In a desk robot's base, this plate closes the waist bearing from below and gives the waist servo something to turn against. Heights are from the desk, angles about the waist axis. A 52 mm acetal ring with a 28 mm bore runs on the plate at 20 mm, with 0.2 mm a side round its rim in the base's groove; four screw heads lie in the ring's underside at radius 18.3 mm. The base above has 6 mm bosses at radius 35 mm and 60, 150, 210 and 300°, ending at 18 mm. The servo's horn lies between 18.1 and 19.6 mm and points to 0°: hub 7.2 mm, reach 18 mm, tip 3.2 mm wide. Its screw head reaches down to 16.5 mm. Battery cells end at 14.4 mm and need 2 mm free above them. Five wires with an 11.9 x 4.3 mm plug pass at radius 11.5 mm, centred on 180°; the body turns 80° each way and lets them lag by 20°. Loads are 50 N down, 1.7 N m tipping and 0.18 N m from the horn. 25 a year, near a warm circuit board.

Between ring and cells there is room for 3.6 mm, and the plate uses all of it. It is PETG because of the warm board, printed on its flat lower face so that the ring's track is a top face.

The track lies outside a relief 40.6 mm across and 0.4 mm deep; the ring's screws pass over that without touching. Four ears have 6.6 mm sockets for the bosses and 2.6 mm screw holes, so two prints that shrink differently still go together.

The horn's slot has 0.6 mm a side. The plate can shift 0.3 mm on its bosses and the ring 0.2 mm the other way in its groove, 0.5 mm together. A slot with 0.4 mm would allow for the plate's shift alone: at worst it would be 0.1 mm too tight, and its wall would pass a knock on the body to the servo's shaft. Two ribs, each 0.04 mm into the horn's tip, take the torque: 0.18 N m at 16.4 mm is 11 N, and the shaft bears the same 11 N sideways.

The wires get an arc slot 6 mm wide that reaches 60° each way, since they may lag by the last 20°. It also passes the plug.

The part in FreeCAD (millimetres):

```python
"""Waist keeper. Screwed under the base's roof: it shuts the ring's groove, holds the waist horn and covers all that turns"""

import math

import FreeCAD as App
import Part
from FreeCAD import Vector

SIDES = (1, -1)  # the robot's left is +x, its chest looks to -y
Z = Vector(0, 0, 1)
WALL = 1.8  # four beads
RIB = 1.2
RUN_PLAY = 0.5  # a side, where printed faces pass each other
PLAY = 0.3  # a side, between printed faces at rest
CRUSH_D, CRUSH = 2, 0.04  # ribs that grip a horn's tip, and how far each stands into it
LEAD_IN = 0.4
WIDE_D = 2.6
SINK_D = 4.4
BOSS_D = 6
HORN_HUB_D = 7.2
HORN_ROOT = 5.3
HORN_TIP = 3.2
HORN_REACH = 18
HORN_T = 1.5
BASE_TOP = 24
BASE_SEAM = 3.6
CELL_T = 5
TAPE = (30, 40, 0.8)
CELL_SWELL = 2  # free over the pack, twice what it swells in its life
TABLE_D = 43
RING_T = 2
RING_FLOAT = 0.4
RING_ROOF = 1.6
RING_Z = BASE_TOP - RING_ROOF - RING_FLOAT - RING_T
KEEPER_D, KEEPER_RELIEF, KEEPER_EAR = 58, 0.4, 1.6
KEEPER_RADIUS, KEEPER_ANGLES = 35, (60, 150, 210, 300)  # its screws, clear of the cells
KEEPER_HORN_PLAY = 0.6  # a side, more than the keeper can shift on its bosses and the ring in its groove together
KEEPER_Z = BASE_SEAM + TAPE[2] + 2 * CELL_T + CELL_SWELL
WAY_RADIUS = 11.5
WAY_W = 6
WAY_SWING = 60


def spokes(radius, angles):
    """Places round the z axis, each with its x pointing outward."""
    out = App.Placement(Vector(radius, 0, 0), App.Rotation())
    return [App.Placement(Vector(), App.Rotation(Z, angle)) * out for angle in angles]


def rod(at, way, d, length):
    return Part.makeCylinder(d / 2, length, at, way)


def bore(at, way, d, depth, lead=LEAD_IN):
    """A hole with a lead-in at its mouth."""
    mouth = Part.makeCone(d / 2 + lead, d / 2, lead, at, way)
    return mouth.fuse(rod(at + way * lead, way, d, depth - lead))


def tongue(root, tip, length, z, height):
    """A bar along x from the z axis, with a round end. Root and tip are half widths."""
    a, b = Vector(0, -root, z), Vector(length, -tip, z)
    c, d = Vector(length, tip, z), Vector(0, root, z)
    wire = Part.Wire([
        Part.LineSegment(a, b).toShape(),
        Part.Arc(b, Vector(length + tip, 0, z), c).toShape(),
        Part.LineSegment(c, d).toShape(),
        Part.LineSegment(d, a).toShape(),
    ])
    return Part.Face(wire).extrude(Z * height)


def horn_slot(body, z, depth, play=PLAY):
    """Two ribs grip the horn's tip and the rest floats, so the shaft takes the torque and the ribs' push, but no weight."""
    tip = HORN_REACH - HORN_TIP / 2
    bottom = z - depth
    hub = rod(Vector(0, 0, bottom), Z, HORN_HUB_D + 2 * play, depth)
    arm = tongue(HORN_ROOT / 2 + play, HORN_TIP / 2 + play, tip, bottom, depth)
    body = body.cut(hub.fuse(arm).removeSplitter())
    for side in SIDES:
        y = side * ((HORN_TIP + CRUSH_D) / 2 - CRUSH)
        rib = rod(Vector(tip, y, bottom), Z, CRUSH_D, depth - LEAD_IN)
        lead = Part.makeCone(CRUSH_D / 2, CRUSH_D / 2 - LEAD_IN, LEAD_IN, Vector(tip, y, z - LEAD_IN))
        body = body.fuse(rib.fuse(lead))
    return body.removeSplitter()


def arc_slot(radius, width, start, end, z, height):
    """A slot along an arc round the z axis, with round ends."""
    def polar(r, angle, along=0):
        a = math.radians(angle)
        return Vector(r * math.cos(a) - along * math.sin(a), r * math.sin(a) + along * math.cos(a), z)

    inner, outer = radius - width / 2, radius + width / 2
    middle = (start + end) / 2
    wire = Part.Wire([
        Part.Arc(polar(inner, start), polar(inner, middle), polar(inner, end)).toShape(),
        Part.Arc(polar(inner, end), polar(radius, end, width / 2), polar(outer, end)).toShape(),
        Part.Arc(polar(outer, end), polar(outer, middle), polar(outer, start)).toShape(),
        Part.Arc(polar(outer, start), polar(radius, start, -width / 2), polar(inner, start)).toShape(),
    ])
    return Part.Face(wire).extrude(Z * height)


KEEPER_EARS = spokes(KEEPER_RADIUS, KEEPER_ANGLES)

floor = RING_Z - KEEPER_RELIEF
keeper = rod(Vector(0, 0, KEEPER_Z), Z, KEEPER_D, RING_Z - KEEPER_Z)
ear_r = BOSS_D / 2 + PLAY + WALL
tab = tongue(ear_r, ear_r, 2 * BOSS_D, KEEPER_Z, RING_Z - KEEPER_Z)
tabs = [tab.transformed(place.toMatrix()) for place in spokes(KEEPER_RADIUS - 2 * BOSS_D, KEEPER_ANGLES)]
keeper = keeper.multiFuse(tabs).removeSplitter()
# sockets for the base's bosses, and ISO 273 coarse holes: both leave room for two prints that shrink differently
for ear in KEEPER_EARS:
    keeper = keeper.cut(bore(ear.Base + Z * RING_Z, -Z, BOSS_D + 2 * PLAY, RING_Z - KEEPER_Z - KEEPER_EAR))
    keeper = keeper.cut(rod(ear.Base + Z * KEEPER_Z, Z, WIDE_D, KEEPER_EAR))
# the ring runs only on the track outside this relief, so its screws pass clear
keeper = keeper.cut(rod(Vector(0, 0, RING_Z), -Z, TABLE_D - 2 * RIB, KEEPER_RELIEF))
keeper = horn_slot(keeper, floor, HORN_T + PLAY, KEEPER_HORN_PLAY)
keeper = keeper.cut(rod(Vector(0, 0, KEEPER_Z), Z, SINK_D + 2 * RUN_PLAY, floor - KEEPER_Z))
# the power wires swing in this arc
keeper = keeper.cut(arc_slot(WAY_RADIUS, WAY_W, 180 - WAY_SWING, 180 + WAY_SWING, KEEPER_Z, floor - KEEPER_Z))
keeper = keeper.removeSplitter()
rims = [
    e for e in keeper.Edges
    if isinstance(e.Curve, Part.Circle)
    and e.CenterOfMass.x < 0
    and WAY_RADIUS - WAY_W < math.hypot(e.CenterOfMass.x, e.CenterOfMass.y) < WAY_RADIUS + WAY_W / 2
]
keeper = keeper.makeChamfer(LEAD_IN, rims)

result = keeper
Part.show(result)
```
